- Hangs a slit corrugated pipe under the outlet of a cord chute; the pipe is pushed in from the front by hand.
- Datum: lower edge of the chute's floor, at its middle; heights up, depths out from the floor, mm.
- The floor leans back 0.5° as it rises. It has two 4.5 holes, 30 apart, at height 34, for countersunk M4 screws.
- A recess 62 wide starts at height 44 and deepens to 1.1 at height 58; it ends at 58.2.
- Pipe: 50 outside, 44 in its grooves, which are 3 wide; axis at depth 31. It weighs 10 N.
- Cords slide down the floor across this part into the pipe: no step at its top, nothing proud, bends of 35 radius or more.
- The chute's cover leaves 60 of depth.
- Indoors, 0–50 °C, self-extinguishing; 12,000 a year.

A 2.4 mm plate fits the 3 mm groove, so the pipe hangs by its own ridge. The opening is 45 mm, which leaves 2.5 mm of ridge resting all round except at the mouth. The mouth is 39 mm: the slit pipe curls to pass it and then opens out behind the jaws.

The weight acts 31 mm out, a moment of 310 N mm. Two gussets, 45 mm long, carry it into a 3.2 mm back plate, and the screws at 34 mm height see only about 9 N of pull together. The gussets stay 20 mm high to keep out of the cords' way.

The back plate's top dips into the recess, 0.1 mm under the floor, and rises as a ramp blended at 45 mm radius. Screw heads sit 0.2 mm deep. One flat ledge of about 5 mm remains beside the opening, where a taut cord would bend too sharply. The edge there is rounded at only 0.6 mm and the brief needs 35, so the holder alone fails on bends and is not to be supplied alone. The set's designer is asked for one more piece, a slit PVC trumpet that drops into the pipe's top end: 38 mm inside at the throat, flaring at 35 mm radius to 50 mm over a height of 20 mm, its rim bevelled inward so that no cord catches. It goes in after the pipe, which could not curl past the jaws with the trumpet inside, and its slit faces the front. A taut cord leaves the back plate at about 12° (9 mm out over 44 mm down) and the flare turns through 34°, so the cord lies on the 35 mm curve and clears the rim. With a 1.5 mm wall the trumpet is 53 mm across, and the holder leaves it room: 1.3 mm to the back plate, 2.1 mm to each gusset and 2.5 mm to the cover.

It is moulded in PVC, pulled along the back plate, with one slide for the countersunk holes.

The part in FreeCAD (millimetres):

```python
"""Pipe holder. Its origin lies on the outlet's edge."""

from math import radians, sqrt, tan

import FreeCAD as App
import Part
from FreeCAD import Vector

draft = 0.5  # walls and chute lean by it
slope = tan(radians(draft))
edge_break = 0.6  # radius of the edges that fibres pass
bolt_hole, bolt_pitch, bolt_z = 4.5, 30, 34  # ISO 273 for M4
recess_d = 1.1
holder_w, holder_d, holder_h, holder_t = 62, 57, 58, 2.4
back_t, back_edge_r, ramp_h, ramp_r, ramp_tip = 3.2, 2.5, 14, 45, 1
pipe_d, pipe_y, mouth_w, horn_r = 45, 31, 39, 4  # a separate trumpet in the pipe's end, 53 across, leads the cords past the opening's edge
gusset_d, gusset_h, gusset_r = 45, 20, 0.9  # the gussets stay below the cords' way from the walls to the pipe
sink = 0.2  # of the screw heads, under the face that the cords slide on
bolt_d = 4
bolt_head_d = 9


def extrude_polygon(points, direction):
    return Part.Face(Part.makePolygon(points + points[:1])).extrude(direction)


def side_profile(points, half_w):
    """A solid with the given (y, z) outline, half_w to each side of the middle."""
    return extrude_polygon([Vector(-half_w, y, z) for y, z in points], Vector(2 * half_w, 0, 0))


def leaning_wall(width, height, start, end):
    """A solid from start to end along y, whose two sides lean inwards by the draft."""
    foot, top = width / 2, width / 2 - height * slope
    outline = [(-foot, 0), (foot, 0), (top, height), (-top, height)]
    return extrude_polygon([Vector(x, start, z) for x, z in outline], Vector(0, end - start, 0))


def nearest_edge(shape, point):
    return min(shape.Edges, key=lambda e: e.CenterOfMass.distanceToPoint(point))


def back_face(z, out=0):
    """The (y, z) of a point at a height and so far out from the chute's floor, from the outlet's edge."""
    return (out - z * slope, z)


def bolt_holes(start, length):
    """The two holes for the pipe holder's screws, along y."""
    return [
        Part.makeCylinder(bolt_hole / 2, length, Vector(x, start, bolt_z), Vector(0, 1, 0))
        for x in (-bolt_pitch / 2, bolt_pitch / 2)
    ]


def holder_back():
    """It leans with the chute's floor. On top it dips into the floor's recess, so that the cords meet only a gentle ramp."""
    knee, tip = holder_h - ramp_h, ramp_tip - recess_d
    side = side_profile(
        [(0, 0), (back_t, 0), back_face(knee, back_t), back_face(holder_h, tip), back_face(holder_h, -recess_d), back_face(knee)],
        holder_w,
    )
    side = side.makeFillet(ramp_r, [nearest_edge(side, Vector(0, *back_face(knee, back_t)))])

    # the drafted block with its two rounded front edges
    corner_x, corner_y = holder_w / 2 - back_edge_r, back_t - back_edge_r
    middle = side_profile(
        [(-2 * back_t, 0), (back_t, 0), back_face(holder_h, back_t), (-2 * back_t, holder_h)],
        corner_x,
    )
    wide = leaning_wall(holder_w, holder_h, -2 * back_t, corner_y)
    corner = Part.makeCone(
        back_edge_r, back_edge_r - holder_h * slope, holder_h, Vector(0, 0, 0), Vector(0, 0, 1), 90
    )
    right = corner.translated(Vector(corner_x, corner_y, 0))
    left = corner.rotated(Vector(0, 0, 0), Vector(0, 0, 1), 90).translated(Vector(-corner_x, corner_y, 0))
    block = middle.multiFuse([wide, right, left]).removeSplitter()
    return side.common(block).removeSplitter()


def gussets():
    side = side_profile([(0, 0), (gusset_d, 0), (gusset_d, holder_t / 2), (0, gusset_h)], holder_w)
    wall = leaning_wall(holder_t, 2 * gusset_h, -holder_d, holder_d)
    shapes = []
    for x in (-(holder_w - holder_t) / 2, (holder_w - holder_t) / 2):
        gusset = wall.translated(Vector(x, 0, 0)).common(side)
        long_edges = [e for e in gusset.Edges if e.Length > gusset_d + 1]
        shapes.append(gusset.makeFillet(gusset_r, long_edges))
    return shapes


def countersinks():
    """For ISO 10642 M4, in the pipe holder's back."""
    rim = bolt_head_d / 2 + sink + 1
    depth = rim - bolt_d / 2
    axis = Vector(0, 1, slope).normalize()
    start = Vector(0, *back_face(bolt_z)) + axis * (back_t + 1 - depth)
    cones = [
        Part.makeCone(bolt_d / 2, rim, depth, start + Vector(x, 0, 0), axis)
        for x in (-bolt_pitch / 2, bolt_pitch / 2)
    ]
    holes = bolt_holes(-1, back_t + 1)
    return holes[0].multiFuse(holes[1:] + cones)


neck_y = pipe_y + sqrt((pipe_d / 2) ** 2 - (mouth_w / 2) ** 2)  # where the mouth meets the pipe's seat
neck_left, neck_right = Vector(-mouth_w / 2, neck_y, 0), Vector(mouth_w / 2, neck_y, 0)
seat = Part.Arc(neck_left, Vector(0, pipe_y - pipe_d / 2, 0), neck_right).toShape()
mouth = Part.makePolygon([
    neck_right,
    Vector(mouth_w / 2, pipe_y + holder_d, 0),
    Vector(-mouth_w / 2, pipe_y + holder_d, 0),
    neck_left,
])
opening = Part.Face(Part.Wire([seat] + mouth.Edges)).extrude(Vector(0, 0, holder_t))

# the wedge narrows along its y, which is then turned upright
inset = holder_t * slope
holder = Part.makeWedge(
    -holder_w / 2, 0, -holder_d, inset - holder_d, inset - holder_w / 2,
    holder_w / 2, holder_t, 0, -inset, holder_w / 2 - inset,
).rotated(Vector(0, 0, 0), Vector(1, 0, 0), 90)
holder = holder.cut(opening).removeSplitter()

horn_edges = [
    e for e in holder.Edges
    if abs(abs(e.CenterOfMass.x) - mouth_w / 2) < 0.01 and abs(e.CenterOfMass.z - holder_t / 2) < 0.01
]
holder = holder.makeFillet(horn_r, horn_edges)
top_edges = [
    e for e in holder.Edges
    if abs(e.CenterOfMass.z - holder_t) < 0.01 and e.CenterOfMass.y > 1
]
holder = holder.makeFillet(edge_break, top_edges)
holder = holder.fuse(holder_back()).removeSplitter()
holder = holder.fuse(gussets()).removeSplitter()
holder = holder.makeFillet(holder_t / 2, [nearest_edge(holder, Vector(0, back_t, holder_t))])

result = holder.cut(countersinks())
Part.show(result)
```
